- Datum: the cutting plane; lengths run along the shaft, away from the mating blade.
- What it does: shears card, up to 0.3 mm thick, against the flat face of a fixed blade 22 mm across on a parallel shaft 22 mm away. The rims overlap by 1 mm.
- It must slide back 1 mm in a jam and follow wear, while turning with its shaft.
- Shaft: 11.96 mm, with a 2 mm wide key whose top is 6.78 mm from the axis, from 1.5 to 11.5 mm.
- Coil spring: 18 mm inside, 20.6 outside, 25 N; it fills the space from 2.5 mm to a collar at 14 mm.
- Paper bed: 12.5 mm from the shaft's axis.
- Torque in a jam: up to 0.73 N m.
- Nine a machine, 36,000 a year.

With 22 mm centres and a mating radius of 11 mm, an overlap of 1 mm asks for a 24 mm blade. It clears the bed by 0.5 mm.

The disc is 2.5 mm thick, where the spring sits. A 30° bevel runs from a land of 0.1 mm at the edge back to 20 mm diameter, which leaves a flat seat for the coil.

A thin disc alone would tip on the shaft, so it has a hub 13 mm long. That stops 1 mm short of the collar, which is the travel asked for. The hub is 17 mm across, to pass inside the spring. The keyway is 2.1 mm wide and reaches 6.9 mm from the axis, so 1.6 mm of wall remains over it.

It is O1 tool steel: turned, broached while soft, then hardened. Bore, face and bevel are ground last, the bevel after the land has protected the edge in the furnace.

CAD program (FreeCAD, mm):

```python
"""Sprung blade. Origin: its cutting face."""

from math import cos, radians, tan
import FreeCAD as App
import Part
from FreeCAD import Vector

CENTRES, OVERLAP = 22, 1
BORE = 12
BOSS_D = 20
BLADE_D = CENTRES + 2 * OVERLAP
BLADE_T = 2.5
BLADE_HUB_D = 17
BLADE_L = 13
BEVEL = 30
LAND = 0.1
KEY = 2
KEYWAY_TO = 6.9

BEVEL_TOP = LAND + (BLADE_D - BOSS_D) / 2 * tan(radians(BEVEL))

hub = BLADE_HUB_D / 2
outer = Part.makePolygon([
    Vector(BORE / 2, 0, 0),
    Vector(BLADE_D / 2, 0, 0),
    Vector(BLADE_D / 2, 0, LAND),
    Vector(BOSS_D / 2, 0, BEVEL_TOP),
    Vector(BOSS_D / 2, 0, BLADE_T),
    Vector(hub + 0.5, 0, BLADE_T),
])
mid = 0.5 * (1 - cos(radians(45)))
arc = Part.Arc(
    Vector(hub + 0.5, 0, BLADE_T),
    Vector(hub + mid, 0, BLADE_T + mid),
    Vector(hub, 0, BLADE_T + 0.5),
).toShape()
inner = Part.makePolygon([
    Vector(hub, 0, BLADE_T + 0.5),
    Vector(hub, 0, BLADE_L - 0.3),
    Vector(hub - 0.3, 0, BLADE_L),
    Vector(BORE / 2, 0, BLADE_L),
    Vector(BORE / 2, 0, 0),
])
profile = Part.Face(Part.Wire(outer.Edges + [arc] + inner.Edges))
blade = profile.revolve(Vector(0, 0, 0), Vector(0, 0, 1), 360)
keyway = Part.makeBox(KEYWAY_TO, KEY + 0.1, BLADE_L, Vector(0, -(KEY + 0.1) / 2, 0))

result = blade.cut(keyway)
Part.show(result)
```
